- Hull-side member of a pair, 40 mm apart, that carries one track's suspension in mud and water. 200 a year.
- Datum (y, z): y forward from the middle road wheel, z up from the floor.
- Pivot pins, held by M10 screws: y −266, −109, 48, 205 at z 160; bogie (385, 203).
- Damper pins, 10 mm: y −238.3, −81.3, 75.7, 232.7 at z 305.2; (340.7, 334.5). Springs load them with up to 2.4 kN each, shared by the pair.
- Hull posts, 24 mm spigots: y −197, −40, 117, 274 at z 222; (−300, 290); (408, 236).
- Roller hubs, 55 mm: y −125 and 205, z 355.
- Idler hub, 55 mm: slides from y 493 to 528 at z 280.
- Jack block, 25 mm high: welded between the pair from y 420 to 436 at z 280. Its screw pushes the idler hub forward.
- Wheel hubs, 55 mm, cross this plane. They hang 48 behind and 70 below each arm pivot and swing up 35°, the rearmost 24°. The bogie's, at (314, 90) and (428, 141), swing −4 to 18°.
- Sprocket: axis (−482, 200), 129 mm to the tips of its teeth, which reach y −353.

Everything here lies in one plane, so a flat laser-cut plate does the job, with no tooling and every hole placed in one cut. I use 5 mm S355. A damper pin puts 1.2 kN on this plate, and over a 10 × 5 mm bearing area that is 24 MPa.

The wheel hubs pass through the plate's plane, so a straight lower edge would foul them. The plate reaches down to each arm pivot in a slanted finger and leaves the hubs' arcs free between the fingers. The rear edge stops at y −335, about 28 mm clear of the sprocket's teeth in side view.

The roller hubs are centred on the top edge, so they drop into half-round seats and are welded there. The idler's slot is open at the front, and its hub slides in from that end. Post holes are 24.5 mm, which gives the 24 mm spigots room to enter all six at once. Slots in the fingers and the web take out weight. The plate is flat, so one shape serves both tracks.

The model, in CadQuery:

```python
"""Inner frame. The brief's y runs along x here and its z along y; the plate's mid-plane is z = 0."""

from math import acos, cos, radians, sin, tan
import cadquery as cq

WHEEL_PITCH, WHEEL_Z = 157, 90
ROAD = [(k * WHEEL_PITCH, WHEEL_Z) for k in range(-2, 3)]
IDLER = (508, 280)
FRAME_TOP = 355
ROLLERS = [(205, FRAME_TOP), (-125, FRAME_TOP)]
HUB_D = 55
FRAME_T = 5
ARM_REACH, ARM_DROP = 48, 70
CRANK_R = 60
CRANK_ANGLE = 175
DAMPER_L = 165
DAMPER_ANGLES = (*[58] * 4, 80)
CRANKS = [(y + ARM_REACH, z + ARM_DROP) for y, z in ROAD[:4]]
BOGIE, BOGIE_EYE = (385, 203), (312, 172)
PIVOTS = [*CRANKS, BOGIE]
PIN_D = 10
FRAME_POSTS = [*[(y + 69, z + 62) for y, z in CRANKS], (-300, 290), (408, 236)]


def polar(r, angle, about=(0, 0)):
    return about[0] + r * cos(radians(angle)), about[1] + r * sin(radians(angle))


def around(items):
    """Each item of a closed chain, with the one before and the one after."""
    items = list(items)
    return zip(items[-1:] + items[:-1], items, items[1:] + items[:1])


def outline(*points):
    """A closed wire. Each point is (u, v) or (u, v, corner radius)."""
    turns = []
    for before, here, after in around(points):
        a, p, b = (cq.Vector(*q[:2]) for q in (before, here, after))
        u, v = (a - p).normalized(), (b - p).normalized()
        half, r = acos(u.dot(v)) / 2, sum(here[2:])
        turns.append([p + u * (r / tan(half)), p + (u + v).normalized() * (r / sin(half) - r), p + v * (r / tan(half))] if r else [p])
    wire = cq.Workplane("XY").moveTo(turns[0][-1].x, turns[0][-1].y)
    for start, *arc in turns[1:] + turns[:1]:
        wire = wire.lineTo(start.x, start.y)
        if arc:
            wire = wire.threePointArc(*arc)
    return wire.close()


EYES = [*[polar(CRANK_R, CRANK_ANGLE, crank) for crank in CRANKS], BOGIE_EYE]
ANCHORS = [polar(DAMPER_L, angle, eye) for eye, angle in zip(EYES, DAMPER_ANGLES)]

fingers = [(y + u, z + v, r) for y, z in CRANKS for u, v, r in ((48, 86, 10), (36, 46, 15), (-28, 2, 15), (4, -26, 15), (92, 52, 15), (98, 86, 10))]
plate = (
    outline((-335, 246, 10), *fingers, (342, 246, 10), (352, 170, 12), (392, 166, 12), (442, 238, 15), (540, 238, 4), (540, 322, 4), (470, 322, 20),
            (432, 346, 20), (280, FRAME_TOP), (-190, FRAME_TOP), (-335, 322, 10))
    .extrude(FRAME_T / 2, both=True)
    .faces(">Z").workplane(origin=(0, 0, 0))
    .pushPoints([(y + 40, z + 27) for y, z in CRANKS]).slot2D(36, 13, 42).cutBlind(-FRAME_T)
    .pushPoints([(y - 35, 279) for y, _ in CRANKS[1:]]).slot2D(80, 32).cutBlind(-FRAME_T)
    .pushPoints(ROLLERS).hole(HUB_D + 0.2)
    .pushPoints([(IDLER[0] + 15, IDLER[1])]).slot2D(60 + HUB_D + 0.2, HUB_D + 0.2).cutBlind(-FRAME_T)
    .pushPoints(PIVOTS).hole(10.5)
    .pushPoints(ANCHORS).hole(PIN_D + 0.2)
    .pushPoints(FRAME_POSTS).hole(24.5)
)

result = plate
```
